Design the leg-side cover of a clip-on knee drive. The origin is the knee axis at the shank bar's outer face; on a left leg x runs back, y up the thigh, z away from the leg.

- A rim plate at z 19 closes the housing. The housing is a teardrop 88 mm wide, from y -49 to 211, with M3 screws at (±34, 58) and (±29, 154).
- The frame's inner face is at z 7.5 round the knee and z 16 higher up, with M3 threads at (±12, 60) and (±13, 148).
- The brace's rivet heads reach z 4.9 near the knee. Its thigh bar leans outward, from z 0.5 at y 76 to z 13.5 at y 211.
- A 35 mm round boss passes through at the knee, and an 11.6 mm socket at y 175, give or take 1 mm, with latch studs at y 163 and 187.
- A drive arm swings from z 14.3 to 18.3 below y 44. A latch tab leaves at the front, y 168.
- Wiped daily; 100 a year.

The cover is a shallow dish with 2 mm walls. Its floor lies at z 5.5 round the knee, 0.6 mm over the rivet heads, and slopes up from y 75 to follow the leaning thigh bar. The wall draws in by up to 4.7 mm toward the leg.

Below y 44 the wall stops at z 13.6. With the rim at z 19 that leaves a 5.4 mm slot, 0.7 mm on each side of the arm.

Openings clear the boss by 0.3 mm all round and the socket by 0.5 mm beyond its 1 mm of shift. A notch lets the latch tab out. Columns carry the rim's screws and the upper frame screws, with their heads sunk away from the leg.

The sunk holes at (±34, 58) limit that draw. They reach x 37.1, and the wall's outside lies at x 39.0 beside them at the floor, which leaves 1.9 mm. Drawn in by 6.5 mm, the wall would keep only 0.1 mm there, too thin to sinter.

Sloped floor, columns and notches in one piece would need a costly mould for 100 a year, so I sinter it in PA12, then smooth and paint it for wiping.

CAD program (CadQuery, mm):

```python
"""Inner cover. A shallow dish on the frame. Round the knee its wall stops short of the rim, and the arm swings in that slot."""

import math
import cadquery as cq

PIN_Y = 175
FRAME_HALF = 17.5
WEB_IN = 16
ARM_IN = 14.3
LATCH_T = 1
LATCH_TAB = -42
LATCH_Y = 168
SOCKET_D = 11.6
RIM_IN = 19
WALL = 2
SLOT_TOP = 44
RIM = [(0, -49), (13, -46), (24, -38), (35, -20), (40, 2), (43, 40), (44, 87), (42.5, 125), (38.5, 160), (31, 186), (18, 204), (0, 211)]
FLOOR = [(-60, 5.5), (75, 5.5), (220, 14.5)]  # inner cover
COVER_SCREWS = [(s * x, y) for x, y in ((34, 58), (29, 154)) for s in (-1, 1)]
FLOOR_SCREWS = [(s * x, y) for x, y in ((12, 60), (13, 148)) for s in (-1, 1)]
LATCH_STUDS = [(0, PIN_Y - 12), (0, PIN_Y + 12)]
PIN_SHIFT = 1
LOW = (True, True, False)


def mirrored(half):
    """A closed run of points from its half with x >= 0."""
    return half + [(-x, y) for x, y in half[-2:0:-1]]


def teardrop(z, side=0.0):
    """The housing's outline at a height, drawn in at its sides and its two ends."""
    half, low, high = max(x for x, _ in RIM), RIM[0][1], RIM[-1][1]
    run = mirrored(RIM)
    steps = [0]
    for a, b in zip(run, run[1:] + run[:1]):
        steps.append(steps[-1] + math.dist(a, b))
    points = [cq.Vector(x * (1 - side / half), y + side - 2 * side * (y - low) / (high - low), z) for x, y in run]
    return cq.Wire.assembleEdges([cq.Edge.makeSpline(points, periodic=True, parameters=steps)])


def above_floor(lift):
    points = [(y, z + lift) for y, z in FLOOR] + [(FLOOR[-1][0], 30), (FLOOR[0][0], 30)]
    return cq.Workplane("YZ").polyline(points).close().extrude(60, both=True)


def cylinders(points, radius, height, z=0):
    return cq.Workplane("XY", origin=(0, 0, z)).pushPoints(points).circle(radius).extrude(height)


FLOOR_SEATS = [FLOOR[0][1], FLOOR[0][1], 11.5, 11.5]
COVER_SEAT = RIM_IN - 2

low = FLOOR[0][1] - 1
hollow = (
    cq.Workplane(obj=cq.Solid.makeLoft([teardrop(low, 5 + WALL), teardrop(RIM_IN + 1, WALL - 0.4)]))
    .intersect(above_floor(WALL))
    .cut(cylinders(COVER_SCREWS, 4.7, 30))
    .cut(cylinders(FLOOR_SCREWS[2:], 4.4, WEB_IN))
)

arm_slot = cq.Workplane("XY", origin=(0, SLOT_TOP - 60, ARM_IN - 0.7)).box(120, 120, 10, centered=LOW)
latch_notch = cq.Workplane("XY", origin=(LATCH_TAB, LATCH_Y, WEB_IN - LATCH_T - 0.5)).box(24, 17, 10, centered=LOW)
latch_end = cq.Workplane("XY", origin=(*LATCH_STUDS[1], WEB_IN - LATCH_T - 0.6)).box(22, 14, 3, centered=LOW)
socket = cylinders([(0, PIN_Y)], SOCKET_D / 2 + PIN_SHIFT + 0.5, WEB_IN)
studs = cq.Workplane("XY").center(0, PIN_Y).slot2D(math.dist(*LATCH_STUDS) + 8.4, 8.4, 90).extrude(WEB_IN)

part = (
    cq.Workplane(obj=cq.Solid.makeLoft([teardrop(low, 5), teardrop(RIM_IN, 0)]))  # leaves 1.9 of wall beside the lower rim screws' heads
    .intersect(above_floor(0))
    .cut(hollow)
    .cut(arm_slot)
    .cut(latch_notch)  # notch for the latch
    .cut(cylinders([(0, 0)], FRAME_HALF + 0.3, 10))
    .cut(socket.union(studs))  # openings for the thigh socket and the latch's studs
    .cut(latch_end)  # room for the latch's end
    .cut(cylinders(COVER_SCREWS + FLOOR_SCREWS, 1.7, 30))
    .cut(cylinders(COVER_SCREWS, 3.1, -15, COVER_SEAT))
    .cut(cylinders(FLOOR_SCREWS[2:], 3.1, -15, FLOOR_SEATS[2]))
)

result = part
```
